- Slides along a vehicle's side and carries a support arm. Datum: vehicle's centre plane (x), floor (z), carriage's mid-length (y).
- Lower rail: two blocks 100 wide, tops at z 310, centred on x 915, y ±217.
- Upper rail: two blocks 100 high, faces at x 930, centred on z 625, y ±217. All blocks: M12 on 75 × 75.
- Ball screw, 40 mm, at x 920, z 498. Its nut (body 63 × 79, eight M8 on a 78 circle) sits at one end, either one depending on the vehicle's corner.
- Arm: rests on z 680 (four M16 at x 925, y ±34 and ±102) and against x 975 (four M16 at y ±102, z 578 and 659).
- Load: 29.4 kN down at x 1,152; screw thrust 12 kN.
- Room: x 860 to 975, y ±300. At the ends of travel a 16 mm stop pin meets the end face at x 877, z 463, and an M12 limit switch senses it at x 895, z 392.
- Lower screws need a ring spanner.
- Workshop air; 48 a year.

Two rails on seats at right angles, a nut and an arm must all line up, so the carriage is milled from one S355 plate, 600 × 375 × 110 mm. A weldment would need the same faces machined after distorting.

The load's 237 mm overhang is 7 kN m, or 19 kN between rails about 370 mm apart. In the wall over the screw's channel that leaves 29.4 × 0.193 − 19 × 0.127 = 3.3 kN m. The wall is 31 mm thick there; 420 mm of it alone see about 50 MPa.

A 5 mm lip at x 965 locates the lower blocks sideways. Pockets 56 high and 40 deep, front and back, let a ring spanner onto their screws and leave a 30 mm web. Upper screws sink 16 mm, so their heads don't stand out of the front face.

The back is hollowed over 450 mm, with 4 mm round the screw. Both ends have the nut's bore and threads, so one part serves all four corners.

CAD program (CadQuery, mm):

```python
"""Carriage."""

import math
import cadquery as cq

WALL_X = 845
LEDGE_Z = 225
UPPER_RAIL_Z = 625
LOWER_RAIL_X = 915
RAIL_SEAT_T = 5
UPPER_RAIL_X, LOWER_RAIL_Z = WALL_X + RAIL_SEAT_T, LEDGE_Z + RAIL_SEAT_T
BLOCK_W = 100
BLOCK_H = 80
BLOCK_HOLES = 75
BLOCK_Y = 217
SCREW_X = 920
SCREW_Z = 498
NUT_D = 63
NUT_SEAT = 90
NUT_PCD = 78
NUT_ANGLES = (15, 45, 135, 165, 195, 225, 315, 345)
CARRIAGE_L, CARRIAGE_BACK, CARRIAGE_FACE, CARRIAGE_TOP = 600, 865, 975, 680
CARRIAGE_Z = LEDGE_Z + BLOCK_H
NOTCH_Z, NOTCH_Y, NOTCH_X = 572, 125, 900  # room for the upper rail and its blocks
FOOT_Z, FOOT_H, FOOT_Y, FOOT_DEEP, POCKET_R = 330, 56, 130, 40, 11  # pockets over the lower blocks' screws, with room for a ring spanner
HOLLOW_L, HOLLOW_R = 450, 16  # pockets in the carriage's back
HOLLOWS = ((478, 164, 923), (SCREW_Z, 48, 944))  # middle, height and floor of the wide one and the screw's channel
BLOCK_SCREW_SINK = 16
ARM_TOP_BOLT_X, ARM_TOP_BOLT_Y, ARM_FACE_BOLT_Y, ARM_FACE_BOLT_Z = 925, (-102, -34, 34, 102), 102, (578, 659)
PITCH = {3: 0.5, 4: 0.7, 5: 0.8, 6: 1, 8: 1.25, 10: 1.5, 12: 1.75, 14: 2, 16: 2, 20: 2.5, 24: 3}
CLEARANCE = {3: 3.4, 4: 4.5, 5: 5.5, 6: 6.6, 8: 9, 10: 11, 12: 13.5, 14: 15.5, 16: 17.5, 20: 22, 24: 26}
SIDES = (1, -1)


def grid(width, height, x=0, y=0):
    return [(x + i * width / 2, y + j * height / 2) for i in SIDES for j in SIDES]


def polar(radius, angle):
    return radius * math.cos(math.radians(angle)), radius * math.sin(math.radians(angle))


def both(points):
    """The points and their mirror images about the first axis's zero."""
    return sorted({(s * u, v) for u, v in points for s in SIDES})


def pocket(x0, x1, width, height, radius, places):
    """Round-cornered blocks from x0 to x1, centred on (y, z) places."""
    return (
        cq.Workplane("YZ", origin=(x0, 0, 0))
        .pushPoints(places)
        .rect(width, height)
        .extrude(x1 - x0)
        .edges("|X")
        .fillet(radius)
    )


def tapped(size, deep, plane, places):
    """Blind tapped holes down from each place; the core hole runs on for three pitches."""
    core, drilled = size - PITCH[size], deep + 3 * PITCH[size]
    profile = [(0, 0), (size, 0), (size, -deep), (core, -deep), (core, -drilled), (0, -drilled - 0.3 * core)]
    hole = cq.Workplane("XZ").polyline([(d / 2, z) for d, z in profile]).close().revolve(360, (0, 0, 0), (0, 1, 0)).val()
    return cq.Workplane(plane).pushPoints(places).eachpoint(lambda loc: hole.moved(loc), useLocalCoordinates=True)


UPPER_BLOCK_POINTS = [p for s in SIDES for p in grid(BLOCK_HOLES, BLOCK_HOLES, s * BLOCK_Y, UPPER_RAIL_Z)]  # y, z
LOWER_BLOCK_POINTS = [p for s in SIDES for p in grid(BLOCK_HOLES, BLOCK_HOLES, LOWER_RAIL_X, s * BLOCK_Y)]  # x, y
ARM_FACE_POINTS = both([(ARM_FACE_BOLT_Y, z) for z in ARM_FACE_BOLT_Z])
NUT_POINTS = [polar(NUT_PCD / 2, angle) for angle in NUT_ANGLES]


def make_carriage():
    end = CARRIAGE_L / 2
    lip_x, lip_z = LOWER_RAIL_X + BLOCK_W / 2, LOWER_RAIL_Z + BLOCK_H  # a lip locates the lower blocks
    carriage = (
        cq.Workplane("XZ")
        .polyline(
            [
                (lip_x, CARRIAGE_Z),
                (CARRIAGE_FACE, CARRIAGE_Z),
                (CARRIAGE_FACE, CARRIAGE_TOP),
                (NOTCH_X, CARRIAGE_TOP),
                (NOTCH_X, NOTCH_Z),
                (CARRIAGE_BACK, NOTCH_Z),
                (CARRIAGE_BACK, lip_z),
                (lip_x, lip_z),
            ]
        )
        .close()
        .extrude(end, both=True)
    )

    # seats of the upper blocks
    seats = both([(NOTCH_Y + end / 2, NOTCH_Z + end / 2)])
    carriage = carriage.cut(pocket(UPPER_RAIL_X + BLOCK_H, UPPER_RAIL_X, end, end, POCKET_R, seats))

    feet = both([(FOOT_Y + end / 2, FOOT_Z + FOOT_H / 2)])
    for x, way in ((CARRIAGE_FACE, -1), (CARRIAGE_BACK, 1)):
        carriage = carriage.cut(pocket(x, x + way * FOOT_DEEP, end, FOOT_H, POCKET_R, feet))

    for z, high, floor in HOLLOWS:
        carriage = carriage.cut(pocket(floor, CARRIAGE_BACK, HOLLOW_L, high, HOLLOW_R, [(0, z)]))

    for side in SIDES:  # either end takes the nut, so one carriage serves both hands
        face = cq.Plane(origin=(SCREW_X, side * end, SCREW_Z), xDir=(0, 0, 1), normal=(0, side, 0))
        carriage = carriage.cut(cq.Workplane(face).circle(NUT_D / 2).extrude(-NUT_SEAT))
        carriage = carriage.cut(tapped(8, 20, face, NUT_POINTS))

    front = cq.Plane.named("YZ", origin=(CARRIAGE_FACE, 0, 0))
    top = cq.Plane.named("XY", origin=(0, 0, CARRIAGE_TOP))
    carriage = (
        carriage.copyWorkplane(cq.Workplane(front))
        .pushPoints(UPPER_BLOCK_POINTS)
        .cboreHole(CLEARANCE[12], 20, BLOCK_SCREW_SINK, BLOCK_H)
        .copyWorkplane(cq.Workplane("XY", origin=(0, 0, FOOT_Z)))
        .pushPoints(LOWER_BLOCK_POINTS)
        .hole(CLEARANCE[12], FOOT_Z - CARRIAGE_Z)
    )
    return (
        carriage.cut(tapped(16, 24, front, ARM_FACE_POINTS))
        .cut(tapped(16, 24, top, [(ARM_TOP_BOLT_X, y) for y in ARM_TOP_BOLT_Y]))
        .cut(tapped(12, 20, top, [(CARRIAGE_FACE - 25, side * BLOCK_Y) for side in SIDES]))  # for lifting eyes
    )


result = make_carriage()
```
